The charging connector at the back of a patrol robot needs a support that keeps its place when the robot drives onto the dock.

The datum is the line where the connector's back plane meets the plane of the level steel seat below it. The seat itself ends 15 mm inboard of that line.

- Seat: two M6 screws, 29 mm inboard of the datum and 76 mm apart.
- Connector: its back lies flat on the support, centred 29 mm above the seat. It takes four M4 screws, 60 mm apart across and 24 mm in height.
- Four insulating collars of 11 mm, 36 × 24 mm apart about the same centre, stand 8 mm out of the connector's back and must pass through.
- Docking pushes the connector inboard with up to 250 N.
- Cable lugs are fitted to the studs from the inboard side, so that side stays open.
- Dry indoor use; 50 a year.

Two flat seats at right angles, with the inboard side left open, make a plain angle: one laser-cut blank and one fold, then four drilled holes. It is 4 mm S235, zinc-plated for indoor air.

The angle is 96 mm wide, which puts 10 mm of steel beyond each M6 hole's centre. The foot reaches 40 mm inboard, and the face stands 53 mm high.

The docking push makes 250 × 29 = 7,250 N mm. At the foot's screw line, less two 6.6 mm holes, the section modulus is 221 mm³. The stress is about 33 MPa, far below the steel's yield.

The collar holes are 11.5 mm, 0.25 mm clear all round, and 4 mm of steel remains between each and the nearest 4.5 mm screw hole. The lowest hole edge lies 11 mm above the seat, and the fold's inside radius ends at 8 mm. That leaves 3 mm at the lower collar holes and 7 mm at the lower M4 holes, where 4 mm sheet wants about 8 mm, two thicknesses. Cut in the blank, they would be pulled out of round by the fold, so the lower row of four is left out of the blank and drilled after folding, before the zinc goes on. A drill jig pinned in the upper row keeps the two rows in step, since the collars have only 0.25 mm to spare. The program builds the finished bracket with all its holes, so the lower row is deleted from a blank unfolded from it.

CAD program (OpenSCAD, mm):

```openscad
// Charge bracket.

$fn = 96;

BLOCK_Z = 99;
BLOCK_Y = 303;
CLEAR_4 = 4.5;
CLEAR_6 = 6.6;
STOUT = 4;
PLATE_Z = 57;
PLATE_T = 8;
FLOOR = PLATE_Z + PLATE_T;
BRIDGE_T = 5;
BRIDGE_HOLES = [76, 44];
BRIDGE_REAR = 205;  // the seat: its middle from the robot's centre
BLOCK_L = 47;
BLOCK_HOLES = 60;
CONTACTS = [36, 24];
CONTACT_COLLAR = 11;

CHARGE_FACE_Y = BLOCK_Y - BLOCK_L;
CHARGE_UP = BLOCK_Z - FLOOR - BRIDGE_T;
CHARGE_FOOT = CHARGE_FACE_Y - BRIDGE_REAR - BRIDGE_HOLES[1] / 2;
BLOCK_SCREWS = [BLOCK_HOLES, CONTACTS[1]];

function grid(across, along) =
    [for (y = [-along / 2, along / 2], x = [-across / 2, across / 2]) [x, y]];

// Holes reach the given depth to either side of z = 0.
module holes(d, depth, places) {
    for (at = places)
        translate(at)
            cylinder(d = d, h = 2 * depth, center = true);
}

// An angle whose foot lies on z = 0 toward -x, and whose face is x = 0;
// the inside radius is one thickness.
module angle(foot, height, width, thickness) {
    outer = 2 * thickness;
    step = 360 / $fn;
    rotate([90, 0, 0])
        linear_extrude(width, center = true)
            polygon(concat(
                [[-foot, 0]],
                [for (a = [-90 : step : 0])
                    [-outer + outer * cos(a), outer + outer * sin(a)]],
                [[0, height], [-thickness, height]],
                [for (a = [0 : -step : -90])
                    [-outer + thickness * cos(a), outer + thickness * sin(a)]],
                [[-foot, thickness]]
            ));
}

difference() {
    angle(CHARGE_FOOT + 11, CHARGE_UP + CONTACTS[1], BRIDGE_HOLES[0] + 20, STOUT);

    holes(CLEAR_6, 5, [for (side = [-1, 1]) [-CHARGE_FOOT, side * BRIDGE_HOLES[0] / 2]]);

    // The lower row, two holes of each size, is drilled after folding: leave it out of the blank
    translate([0, 0, CHARGE_UP])
        rotate([90, 0, 90]) {
            holes(CLEAR_4, 5, grid(BLOCK_SCREWS[0], BLOCK_SCREWS[1]));
            holes(CONTACT_COLLAR + 0.5, 5, grid(CONTACTS[0], CONTACTS[1]));
        }
}
```
